- Ties a light gondola together at the bottom, and carries its battery, its payload and its two side plates.
- Datum: the tray's centre, with x forward, y to port, z up, in mm.
- Frame plates: inner faces at y = ±21, 1 thick, screw holes at x = ±27, z = 0. Slots of 5.8 × 9.8 at x = ±33.5 let the part reach outside.
- Side plates: inner faces at y = ±57, screw holes at x = ±33.5, z = 0.
- Battery: 52 × 34 × 6, changed by hand from below, held by a 10 mm strap.
- Payload: 200 g, with up to 40 g of trim shot, tied on.
- Landing: 7 N upward on each side plate, up to 90 from the centre along x.
- 200 a year, without moulds. Screws are 2 mm tapping.

The landing load governs. At x = -90 the 7 N puts 7 × 124 / 67 = 13 N on the nearer boom, 35 mm out from the frame plate.

Each boom is an I-section, 5 × 9 mm with 0.8 mm walls, and has a section modulus of 36 mm³ at the plate. That gives 13 MPa, well within printed PA12. Outside the plates it tapers with the bending moment. The end bosses are 4.6 mm across, so the whole boom slides through its slot.

Nylon powder printing makes booms, lugs and rails in one piece. All eight screw bosses have 1.6 mm pilot holes, 8 mm deep.

The battery hangs under two rails, where it can be reached. End stops leave it 0.6 mm at each end, and the strap goes round cell and rails. The payload is tied to the booms.

CAD program (FreeCAD, mm):

```python
"""Battery tray. Two booms that pass through the frame plates and carry the side plates, and two rails under which the battery is strapped; a payload is tied to the booms."""

import FreeCAD as App
import Part
from FreeCAD import Vector

PLATE_Y = 21
BOSS_LENGTH = 8
BOOM_X = (-37, 30)
BOOM = (5, 9, 0.8)
TRAY_SCREW_X, TRAY_LUG = (-30.5, 23.5), 3.2
SIDE_Y = 57
TRAY, TRAY_RAIL, TRAY_LIP, BATTERY_PLAY = 3.2, 3.5, 3, 1.2  # battery tray: height and width of its two rails, end stops
BATTERY = (52, 34, 6)
PILOT = 1.6
BOSS_D = 4.6
TRAY_Z = -BOOM[1] / 2


def centred_box(length, depth, height, x, y, z):
    """Box centred on x and y, with its low side at z."""
    return Part.makeBox(length, depth, height, Vector(x - length / 2, y - depth / 2, z))


(width, height, wall), span, screws = BOOM, BOOM_X[1] - BOOM_X[0], TRAY_SCREW_X[1] - TRAY_SCREW_X[0]
edge = [(SIDE_Y - BOSS_LENGTH + wall, width / 2), (PLATE_Y, height / 2)]
edge += [(-y, z) for y, z in edge[::-1]]
points = [Vector(-width / 2, y, z) for y, z in edge + [(-y, -z) for y, z in edge]]
profile = Part.Face(Part.makePolygon(points + points[:1]))
pocket = profile.makeOffset2D(-wall).extrude(Vector((width - wall) / 2, 0, 0))
boom = profile.extrude(Vector(width, 0, 0))
boom = boom.cut(pocket).cut(pocket.translated(Vector((width + wall) / 2, 0, 0)))

solids, pilots = [], []
rail_y = (BATTERY[1] - TRAY_RAIL) / 2
stop_x = (BATTERY[0] + wall + BATTERY_PLAY) / 2
for j in (-1, 1):
    solids.append(boom.translated(Vector(j * span / 2, 0, 0)))
    solids.append(centred_box(span, TRAY_RAIL, TRAY, 0, j * rail_y, TRAY_Z))
    inward = Vector(0, -j, 0)
    for i in (-1, 1):
        solids.append(centred_box(wall, TRAY_RAIL, TRAY_LIP, i * stop_x, j * rail_y, TRAY_Z - TRAY_LIP))
        solids.append(centred_box((span - screws) / 2, BOSS_LENGTH, TRAY_LUG,
                                  i * (span + screws) / 4, j * (PLATE_Y - BOSS_LENGTH / 2), -TRAY_LUG / 2))
        for length, y, boss_length in ((span, SIDE_Y, BOSS_LENGTH + wall), (screws, PLATE_Y, BOSS_LENGTH)):
            end = Vector(i * length / 2, j * y, 0)
            solids.append(Part.makeCylinder(BOSS_D / 2, boss_length, end, inward))
            pilots.append(Part.makeCylinder(PILOT / 2, BOSS_LENGTH, end, inward))

tray = solids[0].multiFuse(solids[1:]).removeSplitter()
result = tray.cut(Part.makeCompound(pilots)).removeSplitter()
Part.show(result)
```
